We need the tub of a freezer box for 81 vials, 100,000 a year. Datum: centre of the rim, z up, y to the rear. Outside is 133 mm square; the rim is 67.5 mm above the shelf.

Vials of 12.4 mm, 8 g each, stand 9 x 9 at 14.2 mm pitch on a floor at z −65. They arrive leaning: at z −41 a foot may be 2.7 mm astray.

A plate presses on the rim with up to 34 N. Its guides reach z −4 and measure 129.6 mm across. At y ±9.4, left and right, stiff barbs must catch under an edge at z −7; they reach x ±66.3 and occupy z −7 to −9.9. Its rear notch, 8.8 long and 2.9 high, must allow one orientation only.

The tub may stand on another box's lid, inside 0.8 mm ribs whose inner faces are 121.6 mm apart. Gas must enter; a flooded tub must drain within 30 s on a flat shelf. Service is −196 to 121 °C.

Cold, autoclaving and a wall that must spring all point to polycarbonate, injection moulded. Walls are 1.5 mm at the rim and about 1.8 mm at the floor, from 1° of draft inside and 0.7° outside.

The barbs need 1.4 mm of give. Over the 130 mm wall that is about 0.15% strain, so the wall can do it. A 26 x 3 mm slot on each side gives the catching edge and lets gas in.

Sixty-four cones, 24 mm high, stand between the places. Their 1.2 mm tips gather a foot up to 3.2 mm astray. They are hollow for 16 mm to avoid thick lumps.

Seventy-two 4 mm drains lie between the places of each row, where vials can't close them. Eight feet, 1 mm high, leave 368 mm² of gaps for the water and fit inside the ribs below with about 0.7 mm of play. An 8 mm lug, 2.5 mm high, on the rear rim enters the notch.

The part in build123d (millimetres):

```python
"""Base. The origin is at shelf level under the middle of the tub, so the brief's datum, the rim, is at z 67.5 here."""

from build123d import *

WIDTH = 133  # cryobox footprint, for a freezer rack's bay of 135 to 140
CORNER_R = 2.5
WALL = 1.5
DRAFT = 1
EDGE_R = 0.8  # lower outer edge
ROWS, PITCH = 9, 14.2  # places of the vials: 9 x 9 at 14.2
INSIDE = WIDTH - 2 * WALL
INSIDE_R = CORNER_R - WALL
BASE_H = 67.5
BASE_DRAFT = 0.7  # outside
EDGE_BREAK = 0.3
ROOT_R = 0.5  # inside corners
SLOT_L, SLOT_H, SLOT_DROP = 26, 3, 7  # vent and catch, below the rim
FOOT_H, STACK_PLAY = 1, 0.5  # feet that stand inside the ribs of the lid below
FOOT_GAP, FOOT_GAP_PITCH = 46, 58  # eight gaps between the feet let the drains run out
FLOOR_Z = FOOT_H + WALL
DRAIN_D = 4  # between the places of a row, so that a full box drains too
PEG_D, PEG_TIP_D, PEG_H = 7, 1.2, 24  # pointed cones that gather the foot of a leaning vial
PEG_CORE_D, PEG_CORE_TIP_D, PEG_CORE_H = 5, 1.2, 16  # their hollows
LUG_L = 8
LUG_H = 2.5
RIB_W = 2.4
RIB_AT = 62
RIB_DRAFT = 10
ON_FACE = (Align.CENTER, Align.CENTER, Align.MIN)


def up(z):
    return Plane.XY.offset(z)


def down(z):
    return Plane((0, 0, z), x_dir=(1, 0, 0), z_dir=(0, 0, -1))


def between_places():
    return GridLocations(PITCH, PITCH, ROWS - 1, ROWS - 1)


def slot_plane(side):
    """Middle of the slot, just outside the left (-1) or right (1) wall, looking in."""
    return Plane((side * WIDTH / 2, 0, BASE_H - SLOT_DROP - SLOT_H / 2), x_dir=(0, 1, 0), z_dir=(-side, 0, 0))


def tub_room():
    """The hollow of the base."""
    with BuildPart() as room:
        with Locations((0, 0, FLOOR_Z)):
            Box(INSIDE, INSIDE, BASE_H - FLOOR_Z, align=ON_FACE)
        draft(room.faces().filter_by(Plane.XY, reverse=True), down(BASE_H), DRAFT)
        fillet(room.edges().group_by(Axis.Z)[1], INSIDE_R)
        fillet(room.edges().group_by(Axis.Z)[0], ROOT_R)
    return room.part


with BuildPart() as base:
    # Tub
    with BuildSketch(up(FOOT_H)):
        RectangleRounded(WIDTH, WIDTH, CORNER_R)
    extrude(amount=BASE_H - FOOT_H)
    draft(base.faces().filter_by(Plane.XY, reverse=True), down(BASE_H), BASE_DRAFT)
    chamfer(base.edges().group_by(Axis.Z)[-1], EDGE_BREAK)
    fillet(base.edges().group_by(Axis.Z)[0], EDGE_R)
    add(tub_room(), mode=Mode.SUBTRACT)
    # Feet, at the corners and the middle of each side
    span = 2 * (RIB_AT - STACK_PLAY) - RIB_W
    with BuildSketch(down(FOOT_H)):
        RectangleRounded(span, span, CORNER_R)
        RectangleRounded(span - 2 * WALL, span - 2 * WALL, INSIDE_R, mode=Mode.SUBTRACT)
        with PolarLocations(0, 2, angular_range=180), GridLocations(FOOT_GAP_PITCH, 0, 2, 1):
            Rectangle(FOOT_GAP, WIDTH, mode=Mode.SUBTRACT)
    extrude(amount=FOOT_H, taper=RIB_DRAFT)
    # Hollow pegs, each blended into a disc of the floor
    with BuildPart(mode=Mode.PRIVATE) as peg:
        with BuildSketch(Plane.XZ) as half:
            Polygon((0, 0), (PEG_D, 0), (PEG_D, WALL), (PEG_D / 2, WALL), (PEG_TIP_D / 2, WALL + PEG_H),
                    (0, WALL + PEG_H), align=None)
            fillet(half.vertices().filter_by_position(Axis.X, PEG_TIP_D / 2, PEG_D / 2), ROOT_R)
        revolve(axis=Axis.Z)
    with Locations((0, 0, FOOT_H)), between_places():
        add(peg.part)
        Cone(PEG_CORE_D / 2, PEG_CORE_TIP_D / 2, PEG_CORE_H, align=ON_FACE, mode=Mode.SUBTRACT)
    # Drains
    with BuildSketch(up(FOOT_H)):
        with GridLocations(PITCH, PITCH, ROWS - 1, ROWS):
            Circle(DRAIN_D / 2)
    extrude(amount=WALL, taper=DRAFT, mode=Mode.SUBTRACT)
    # Slots
    with BuildSketch(slot_plane(-1), slot_plane(1)):
        Rectangle(SLOT_L, SLOT_H)
    extrude(amount=2 * WALL, mode=Mode.SUBTRACT)
    # Key lug
    with BuildSketch(up(BASE_H)):
        with Locations((0, (WIDTH - WALL - EDGE_BREAK) / 2)):
            Rectangle(LUG_L, WALL - EDGE_BREAK)
    extrude(amount=LUG_H, taper=DRAFT)

result = base.part
```
